- Last long link of a welding robot, from the roll hub to the wrist; it also houses two wrist motors. 40 a year.
- Datum: the hub's face and the roll axis. The hub is 138 mm across, with a 44 mm bore, M8 threads on an 82 mm square and two 6 mm pins 116 mm apart.
- The wrist's bend axis lies crosswise at 805 mm. The wrist is 76 mm wide and sweeps a radius of about 70 mm.
- A reducer on one side and a bearing carrier on the other have 62 mm pilots and 80 mm flanges, seated 50 mm from the middle, with eight M4 on a 71 mm circle.
- Two motors, 40 mm square and 102 mm long, lie crosswise, 120 and 170 mm behind the bend axis. One belt runs on each side. On the outer faces, a plate holds each motor with two M4 screws 74 mm apart, and a cover over each belt takes five M3.
- The gauge that sets the wrist's zero needs a 4 mm hole in the fork's edge, level with the bend axis.
- Motor leads run inside, and need a tie near the motors.
- Bending at the root: up to 1,000 N·m. Weight here loads every joint before it.

Tube, fork and motor housing in one piece save joints and weight. At 40 a year that means a sand casting, in A356 ordered to temper T6.

The tube is 94 mm outside and 80 mm inside. Its section modulus is 38,800 mm³, so 1,000 N·m gives 26 MPa. Four ribs spread this into the 14 mm root flange, between the four M8 screws.

Toward the wrist the tube widens into a box for the motors. One window, 103 × 62 mm, goes through both sides: the motors enter there, and the core rests there as well as at the root. A 10 mm post left across the tube takes the cable tie.

The fork's cheeks stand 79 to 81 mm apart with draft, so the wrist clears them by over 1 mm a side. The motor box ends in a round 75 mm from the bend axis, just outside the wrist's sweep. Root, seats, pilots and the outer faces at ±62 mm are milled; the rest stays as cast.

The part in CadQuery (millimetres):

```python
"""Forearm. The roll axis is x, with the hub's face at x = 225; the bend axis lies along y at x = 1030."""

import math
import cadquery as cq

PITCH = {3: 0.5, 4: 0.7}
LEAD_IN = 0.5


def polar(radius, angle, about=(0, 0)):
    return about[0] + radius * math.cos(math.radians(angle)), about[1] + radius * math.sin(math.radians(angle))


def ring(circle, count, start=0, about=(0, 0)):
    return [polar(circle / 2, start + 360 * k / count, about) for k in range(count)]


def grid(us, vs):
    return [(u, v) for u in us for v in vs]


def both(half, about=0):
    return about - half, about + half


def oblong(us, vs, radius=0):
    """The outline of a rectangle; an outline is a list of corners (u, v) or (u, v, radius)."""
    return [(us[0], vs[0], radius), (us[1], vs[0], radius), (us[1], vs[1], radius), (us[0], vs[1], radius)]


FOREARM = 1030
FLANGE_D, PILOT_D, FLANGE_CIRCLE = 80, 62, 71

FOREARM_ROOT = 225
ROOT_SPOTS = grid(both(41), both(41))
ROOT_DOWELS = grid(both(58), (0,))
TUBE_D, TUBE_BORE, ROOT_D, ROOT_SEAT, RIB_END = 94, 80, 138, 239, 350
FORK_R, FORK_GAP, FORK_Y, FORK_SEAT = 47, 40, 62, 50
J5_BELT, J6_BELT = 120, 170  # centre distances of the 340 and 440 mm belts
J5_MOTOR_X, J6_MOTOR_X, BEND = FOREARM - J5_BELT, FOREARM - J6_BELT, (FOREARM, 0)
MOTOR_WINDOW = oblong((J6_MOTOR_X - 28, J5_MOTOR_X + 25), both(31), 9)
MOTOR_PLATE_Z, TIE_BRIDGE = 37, (775, 11)
COVER_SPOTS = [(43.5, 0), (-65, -41), (-65, 41), *(polar(41, a, (-J6_BELT, 0)) for a in (155, 205))]  # about the bend axis


def rounded(workplane, outline):
    """Draws an outline with rounded corners on the workplane."""
    corners, radii = [cq.Vector(*c[:2]) for c in outline], [c[2] if len(c) > 2 else 0 for c in outline]
    path = workplane
    for k, (b, radius) in enumerate(zip(corners, radii)):
        back = (corners[k - 1] - b).normalized()
        on = (corners[(k + 1) % len(corners)] - b).normalized()
        half = back.getAngle(on) / 2
        start, end = (b + d * (radius / math.tan(half)) for d in (back, on))
        path = path.lineTo(start.x, start.y) if k else path.moveTo(start.x, start.y)
        if radius:
            middle = b + (back + on).normalized() * (radius / math.sin(half) - radius)
            path = path.threePointArc((middle.x, middle.y), (end.x, end.y))
    return path.close()


def turned(points):
    """A half section of points (diameter, x) or (diameter, x, radius), revolved about the roll axis."""
    half = [(x, d / 2, *radius) for d, x, *radius in points]
    return rounded(cq.Workplane("XY"), half).revolve(360, (0, 0, 0), (1, 0, 0))


def lofted(*sections):
    """A ruled loft through outlines (y, z) at their x."""
    wires = [rounded(cq.Workplane("YZ", origin=(x, 0, 0)), outline).val() for x, outline in sections]
    return cq.Workplane(obj=cq.Solid.makeLoft(wires, True))


def drill(d, depth, tap=0, tap_depth=0, through=False, tip=0.18):
    """A hole down from z = 0, with its thread at the major diameter, and the drill's point where it is blind."""
    mouth = [(tap / 2, 0), (tap / 2, -tap_depth), (d / 2, -tap_depth)] if tap else [(d / 2, 0)]
    points = [(0, 0), *mouth, (d / 2, -depth), (0, -depth - (0 if through else tip * d))]
    return cq.Workplane("XZ").polyline(points).close().revolve(360, (0, 0, 0), (0, 1, 0)).val()


def tapped(size, length):
    return drill(size - PITCH[size], length + 3 * PITCH[size], size, length)


def drilled(plane, spots, tool):
    return cq.Workplane(plane).pushPoints(spots).eachpoint(lambda loc: tool.moved(loc), True)


def forearm_body():
    cheek = (
        cq.Workplane("XZ", origin=((J6_MOTOR_X + FOREARM) / 2, FORK_GAP - 2, 0))
        .slot2D(J6_BELT + 2 * FORK_R, 2 * FORK_R)
        .extrude(-(FORK_Y - FORK_GAP + 2))
        .intersect(
            cq.Workplane("YZ", origin=(700, 0, 0))
            .polyline([(FORK_GAP - 0.6, 0), (FORK_GAP + 0.6, -50), (FORK_Y + 2, -50), (FORK_Y + 2, 50), (FORK_GAP + 0.6, 50)])
            .close()
            .extrude(400)
        )
    )
    rib = lofted(
        (ROOT_SEAT - 4, [(30, -24, 3), (67, -12, 6), (67, 12, 6), (30, 24, 3)]),
        (RIB_END, [(30, -13, 3), (45, -8, 6), (45, 8, 6), (30, 13, 3)]),
    )
    body = turned([(0, FOREARM_ROOT), (ROOT_D, FOREARM_ROOT), (ROOT_D, ROOT_SEAT + 2, 3), (TUBE_D, ROOT_SEAT + 4, 8), (TUBE_D, 800), (0, 800)])
    for k in range(4):
        body = body.union(rib.rotate((0, 0, 0), (1, 0, 0), 90 * k))

    motor_box = oblong(both(52), both(FORK_R + 2), 12)
    body = body.union(lofted((745, oblong(both(44), both(44), 43)), (812, oblong(both(50), both(FORK_R + 1), 43)), (845, motor_box)))
    body = body.union(rounded(cq.Workplane("YZ", origin=(845, 0, 0)), motor_box).extrude(J5_MOTOR_X - 4 - 845))
    body = body.union(
        rounded(cq.Workplane("YZ", origin=(J5_MOTOR_X - 4, 0, 0)), [(-52, 0), (52, 0), *motor_box[2:]])
        .revolve(180, (0, 0, 0), (1, 0, 0))
    )
    return body.union(cheek).union(cheek.mirror("XZ"))


def forearm_core(prints=45):
    core = turned([(0, FOREARM_ROOT - prints - 1), (44, FOREARM_ROOT - prints), (44, ROOT_SEAT), (66, ROOT_SEAT + 18, 10),
                   (TUBE_BORE, RIB_END - 30, 30), (TUBE_BORE, J6_MOTOR_X - 25, 5), (60, J6_MOTOR_X), (0, J6_MOTOR_X)])
    room = oblong((J6_MOTOR_X - 30, J5_MOTOR_X + 27), both(39), 22)
    return (
        core.union(rounded(cq.Workplane("XZ"), room).extrude(38, both=True))
        .union(rounded(cq.Workplane("XZ"), MOTOR_WINDOW).extrude(FORK_Y + prints, both=True))
        .cut(cq.Workplane("XY").pushPoints([TIE_BRIDGE]).circle(5).extrude(TUBE_D, both=True))
    )


part = forearm_body().cut(forearm_core())

# flange seat and pilot
seat = (
    cq.Workplane("XY", origin=(FOREARM, 0, 0))
    .polyline([(0, FORK_Y), (FLANGE_D / 2 + 0.3, FORK_Y), (FLANGE_D / 2 + 0.3, FORK_SEAT), (PILOT_D / 2 + LEAD_IN, FORK_SEAT),
               (PILOT_D / 2, FORK_SEAT - LEAD_IN), (PILOT_D / 2, FORK_GAP - 2), (0, FORK_GAP - 2)])
    .close()
    .revolve(360, (0, 0, 0), (0, 1, 0))
)
part = part.cut(seat).cut(seat.mirror("XZ"))

# screw seats behind the root flange
for s in (-1, 1):
    for ys in ((-76, -27), (27, 76)):
        window = oblong((ROOT_SEAT, ROOT_SEAT + 26), ys, 6.5)
        part = part.cut(rounded(cq.Workplane("XY", origin=(0, 0, s * 33.5)), window).extrude(s * 32.5))

# flange, motor plate and cover screws; their patterns are symmetric about z = 0
for s in (-1, 1):
    flange = cq.Plane((0, s * FORK_SEAT, 0), (1, 0, 0), (0, s, 0))
    cover = cq.Plane((0, s * FORK_Y, 0), (1, 0, 0), (0, s, 0))
    part = part.cut(drilled(flange, ring(FLANGE_CIRCLE, 8, 22.5, BEND), drill(4, 11, through=True)))
    part = part.cut(drilled(cover, grid((J6_MOTOR_X if s > 0 else J5_MOTOR_X,), both(MOTOR_PLATE_Z)), tapped(4, 11)))
    part = part.cut(drilled(cover, [(FOREARM + x, z) for x, z in COVER_SPOTS], tapped(3, 8)))

# forearm screws and dowels
root = cq.Plane((FOREARM_ROOT, 0, 0), (0, 1, 0), (-1, 0, 0))
part = part.cut(drilled(root, ROOT_SPOTS, drill(9, ROOT_SEAT - FOREARM_ROOT, through=True)))
part = part.cut(drilled(root, ROOT_DOWELS, drill(6, 9)))

# zero hole: each joint has one on either side of its gap; a two-pin gauge drops into both at the joint's zero
part = part.cut(drilled(cq.Plane((0, 0, FORK_R), (1, 0, 0), (0, 0, 1)), [(FOREARM, FORK_GAP + 5)], drill(4, 6)))

result = part
```
